Two of these hold up the rear of a youth bicycle's seat and backrest, one on each side of the wheel. Each joins a steel cross tube above the wheel to a steel stay beside it.

Datum: the cross tube's axis and the bicycle's middle plane. The cross tube is 34 mm in diameter and lies square to that plane; the part's axis meets it 48 mm from the middle. The stay is 16 mm in diameter, 60 mm from the middle. Its axis is 207 mm from the cross tube's in the side view, and the part stands square to it there.

A mudguard reaches 30 mm from the middle and needs 5 mm of air.

Each part carries 400 N of the rider's weight. If the seat takes none of it, a pull on the backrest adds fore-and-aft bending of up to 65 N m at the cross tube and 85 N m at the stay. It is used outdoors. Make 40,000 a year.

A 20 x 1.2 mm tube of S355 has a section modulus of 314 mm³, so 65 N m gives 207 MPa at the top, against 355 MPa. The bending grows on the way down, to 81 N m where the round section ends, 40 mm from the stay's axis. That gives 258 MPa, which the tube also bears. The 400 N of weight adds only 6 MPa.

The lower joint is harder, because a 20 mm tube can't be mitred to close on a 16 mm stay. I press the foot flat instead. It becomes about 31 mm long and 2.4 mm thick, and lies along the top of the stay, with room for a weld down each side. That also puts its depth where the bending is: about 359 mm³ fore and aft, or 237 MPa at 85 N m.

The flat is 8 mm high and runs out to the full round over the next 24 mm. The top is notched for the 34 mm cross tube. With its axis 48 mm out, the strut's inner side stays 8 mm clear of the mudguard.

One strut fits both sides. It is cut, pressed, notched, arc-welded and powder-coated with the frame.

The part in FreeCAD (millimetres):

```python
"""Strut. Its origin is in the middle of its foot, on top of the stay; z runs up its axis and x outward.

The points it is worked out from lie on the bicycle: x to the rear from the crank axle, y to the right from the middle plane, z up from the ground.
"""

import FreeCAD as App
import Part
from FreeCAD import Vector
from math import atan2, cos, pi, radians, sin


def slant(angle):
    """A direction in the side view: 0 is to the rear, 90 up."""
    return Vector(cos(radians(angle)), 0, sin(radians(angle)))


def aside(y):
    return Vector(0, y, 0)


CROSS = Vector(386, 0, 554)
CROSS_START, CROSS_END, CROSS_D = CROSS - aside(62), CROSS + aside(62), 34
LOOP = Vector(330, 0, 309)
LOOP_R = 42
LOOP_Y = 60
STAY_D = 16
UPPER_SLOPE = -20.5
LOOP_TOP = LOOP + slant(UPPER_SLOPE + 90) * LOOP_R
STRUT_SEAT, STRUT_FLAT = LOOP_TOP + slant(UPPER_SLOPE) * (CROSS - LOOP_TOP).dot(slant(UPPER_SLOPE)), 8
STRUT_TOP = CROSS + aside(48)
STRUT_D, STRUT_WALL = 20, 1.2


def slot_edges(z, width, thickness):
    """A slot at height z, its long side along y, from the middle of its +x side."""
    x, y = thickness / 2, (width - thickness) / 2
    a, b, c, d, e = (Vector(*p, z) for p in [(x, 0), (x, y), (-x, y), (-x, -y), (x, -y)])
    return [
        Part.LineSegment(a, b).toShape(),
        Part.Arc(b, Vector(0, y + x, z), c).toShape(),
        Part.LineSegment(c, d).toShape(),
        Part.Arc(d, Vector(0, -y - x, z), e).toShape(),
        Part.LineSegment(e, a).toShape(),
    ]


def circle_edges(z, r, corner):
    """A circle at height z, from +x, parted in line with the corners of a slot."""

    def at(angle):
        return Vector(r * cos(angle), r * sin(angle), z)

    stops = [0, corner, pi - corner, pi + corner, 2 * pi - corner, 2 * pi]
    return [Part.Arc(at(a), at((a + b) / 2), at(b)).toShape() for a, b in zip(stops, stops[1:])]


def slot_to_round(z, width, thickness, top, d):
    """A solid that goes from a slot at height z to a circle at the top."""
    low = slot_edges(z, width, thickness)
    high = circle_edges(top, d / 2, atan2(width - thickness, thickness))
    faces = [Part.makeRuledSurface(a, b) for a, b in zip(low, high)]
    faces += [Part.Face(Part.Wire(edges)) for edges in (low, high)]
    shell = Part.makeShell(faces)
    shell.sewShape()
    return Part.Solid(shell)


foot = STRUT_SEAT + aside(LOOP_Y)
way = (STRUT_TOP - foot).normalize()
strut_start = foot + way * (STAY_D / 2)
length = (STRUT_TOP - strut_start).Length
width, round_from = pi * (STRUT_D - STRUT_WALL) / 2 + STRUT_WALL, STRUT_FLAT + 1.2 * STRUT_D

# its foot is pressed shut
flat = Part.Face(Part.Wire(slot_edges(0, width, 2 * STRUT_WALL))).extrude(Vector(0, 0, STRUT_FLAT))
flat = flat.removeSplitter()
outside = slot_to_round(STRUT_FLAT, width, 2 * STRUT_WALL, round_from, STRUT_D)
inside = slot_to_round(
    STRUT_FLAT + 2, width - 2 * STRUT_WALL - 1, 1.4, round_from, STRUT_D - 2 * STRUT_WALL
)
tube_start = Vector(0, 0, round_from)
tube = Part.makeCylinder(STRUT_D / 2, length - round_from, tube_start).cut(
    Part.makeCylinder(STRUT_D / 2 - STRUT_WALL, length - round_from, tube_start)
)

# the cross tube, in the strut's own coordinates: z along the strut, x outward
outward = (aside(1) - way * way.y).normalize()
seat = App.Placement(strut_start, App.Rotation(outward, way.cross(outward), way, "ZXY"))
start, end = seat.inverse().multVec(CROSS_START), seat.inverse().multVec(CROSS_END)
cross = Part.makeCylinder(CROSS_D / 2, (end - start).Length, start, end - start)

result = flat.fuse(outside).cut(inside).fuse(tube).cut(cross)
Part.show(result)
```
